A clear plastic hood with a camera mast on it stands on the robot's deck. It is taken off often, and one piece at each end must hold it down.

Datum: the deck's top, the inner face of the hood's end wall, and the robot's centre line. The deck has 4.5 mm holes 14 mm inside the wall, 25 mm to each side of the centre line, reached from below. The end wall has 4.5 mm holes 8 mm above the deck, 40 mm to each side. On the centre line, also 14 mm inside, a clip for the motor cables needs an M4 fixing from above.

Stay within 60 mm of the centre line, 28 mm of the wall and 25 mm of the deck, so that cables can cross above. A sideways knock of 20 N at 550 mm height puts about 70 N on each wall screw. Two per robot, 20 a year.

Screws that are undone often want metal threads, and threads in the plastic wall would soon strip. A plain aluminium bar gives both directions of thread in one piece, with no bending and no loose nuts inside the hood.

I saw 100 mm from 20 x 16 mm bar. At 16 mm high, the wall screws at 8 mm lie in the middle of the bar. At 20 mm deep, it touches the wall and still has 6 mm behind the row of deck screws. The length leaves 10 mm beyond the outer screws and keeps clear of the limit at each end.

Three M4 threads go down through the bar, the middle one for the cable clip, and two go across. They are 15 mm apart at the nearest, so none meets another. All are tapped right through, which is quicker than blind holes. 70 N is little for an M4 thread in this alloy.

The part in CadQuery (millimetres):

```python
"""Box cleat. Its deck screws stand on x = 0, the hood's wall lies at x = 14, and z = 0 is the bar's mid-height, 8 mm above the deck."""

import cadquery as cq

CLEAT, CLEAT_W, CLEAT_LONG, CLEAT_INSET, CLEAT_DECK_SCREWS, CLEAT_WALL_SCREWS = 16, 20, 100, 14, 50, 80

cleat = (
    cq.Workplane("XY")
    .box(CLEAT_W, CLEAT_LONG, CLEAT)
    .translate((CLEAT_INSET - CLEAT_W / 2, 0, 0))
    .faces(">Z")
    .workplane(origin=(0, 0, 0))
    .rarray(1, CLEAT_DECK_SCREWS / 2, 1, 3)  # the middle one takes a cable clip
    .hole(4)
    .faces(">X")
    .workplane(origin=(0, 0, 0))
    .pushPoints([(side * CLEAT_WALL_SCREWS / 2, 0) for side in (-1, 1)])
    .hole(4)
)

result = cleat
```
